The gate connection of a thyristor module ends in a quick-connect blade, and that blade with its way down to the circuit is your part. The plug wants 2.8 x 0.8 mm to IEC 61210 with at least 7 mm free.

Heights are from the copper pad inside, other positions from the middle of the blade. The pad reaches 1.7 mm to each side along the blade's width. Across its thickness it reaches 0.9 mm outward and 2.5 mm towards the module's middle, where the next blade stands 4.4 mm away. The tip is 24.5 mm up.

The blade passes a 3.3 x 1.3 mm slot in a plastic floor, 8.9 to 10.9 mm up. Soft gel lies below 9.5 mm, and epoxy from there to 16.5 mm.

Plugs push or pull with 53 N. Gate pulses reach 150 mA. Cabinets range from frost to 50 °C and the module heats daily, so the joint on the pad must not be strained. We make 400,000 a year.

Stamped from 0.8 mm brass and tinned, the tab is a blade on a soldered, S-shaped foot. Brass is stronger than copper, and at 150 mA its lower conductivity does not matter.

**Plug force.** The epoxy grips 7 mm of blade, about 7.2 x 7 = 50 mm², so 53 N shears it at 1.05 MPa. A 1.2 mm hole lets the epoxy run through as well. The blade has 1.28 mm² left there, or 41 MPa.

**Movement.** Between foot and blade the strip narrows to 1.2 mm and doubles back through the gel. This slim leg gives as the module warms; a straight, full-width one would pass more of the movement to the solder. The flat sole is 2.8 x 2.2 mm.

**Plug end.** 8 mm of blade stands free. The tip has 0.5 mm corner chamfers and a 12° bevel on both faces to lead the plug on.

One point misses the standard: the detent hole is 2.3 mm from the tip, farther than IEC 61210 puts it. Latching must be checked with real plugs.

The part in build123d (millimetres):

```python
"""Gate tab. Z is counted from the underside of the module's baseplate, 3.48 below the copper pad; the module's middle lies towards -Y."""

from math import radians, tan
from build123d import *

PLATE_T = 2.5
WIDTH = 21
CUP_Z = 14.4
CERAMIC_T = 0.38
FOIL_T = 0.3
CERAMIC_Z = PLATE_T + FOIL_T
FOIL_Z = CERAMIC_Z + CERAMIC_T
PAD_Z = FOIL_Z + FOIL_T
DECK_Z = 20
POTTING_Z = 18.4
ANCHOR_Z = (CUP_Z + POTTING_Z) / 2
BEND_R = 0.8
CRANK_Z = 8
TAB_W, TAB_T, TAB_TOP = 2.8, 0.8, 28
TAB_HOLE_D, TAB_HOLE_Z = 1.2, 25.7
TAB_CHAMFER, BEVEL_L, BEVEL_ANGLE = 0.5, 0.9, 12
TAB_HEEL = 3.4
LEG_W, LEG_Z, TAB_R = 1.2, (5.9, 11.4), 0.3  # a slim leg, which gives as the module warms
TAB_LINE = [(0, PAD_Z + TAB_T / 2), (-TAB_HEEL, PAD_Z + TAB_T / 2), (-TAB_HEEL, CRANK_Z), (0, CRANK_Z), (0, TAB_TOP)]


def bent_section(plane, line, thickness):
    """The edge view of a strip that is bent along a middle line."""
    with BuildSketch(plane) as section:
        with BuildLine():
            FilletPolyline(line, radius=BEND_R + thickness / 2)
        trace(line_width=thickness)
    return section.sketch


def tab_edge(side, shift):
    """Corners (x, z) up one edge of a control tab: foot, leg, blade."""
    blade, leg = side * TAB_W / 2, shift + side * LEG_W / 2
    top = LEG_Z[1] - LEG_W if side * shift < 0 else LEG_Z[1]
    return [(blade + shift, PAD_Z), (blade + shift, LEG_Z[0]), (leg, LEG_Z[0]), (leg, top), (blade, top),
            (blade, TAB_TOP - TAB_CHAMFER), (blade - side * TAB_CHAMFER, TAB_TOP)]


shift = 0

with BuildPart() as blade:
    with BuildSketch(Plane.XZ) as front:
        Polygon(tab_edge(1, shift) + tab_edge(-1, shift)[::-1], align=None)
        fillet(front.vertices().filter_by_position(Axis.Y, PAD_Z + TAB_T, DECK_Z), TAB_R)
        with Locations((0, TAB_HOLE_Z), (0, ANCHOR_Z)):
            Circle(TAB_HOLE_D / 2, mode=Mode.SUBTRACT)
    extrude(amount=2 * TAB_HEEL, both=True)
    extrude(bent_section(Plane.YZ, TAB_LINE, TAB_T), WIDTH, both=True, mode=Mode.INTERSECT)
    # Lead-in bevel on both faces
    with BuildSketch(Plane.YZ):
        face = TAB_T / 2
        Polygon((face, TAB_TOP - BEVEL_L), (face, TAB_TOP), (face - BEVEL_L * tan(radians(BEVEL_ANGLE)), TAB_TOP), align=None)
        mirror(about=Plane.YZ)
    extrude(amount=TAB_W, both=True, mode=Mode.SUBTRACT)

result = blade.part
```
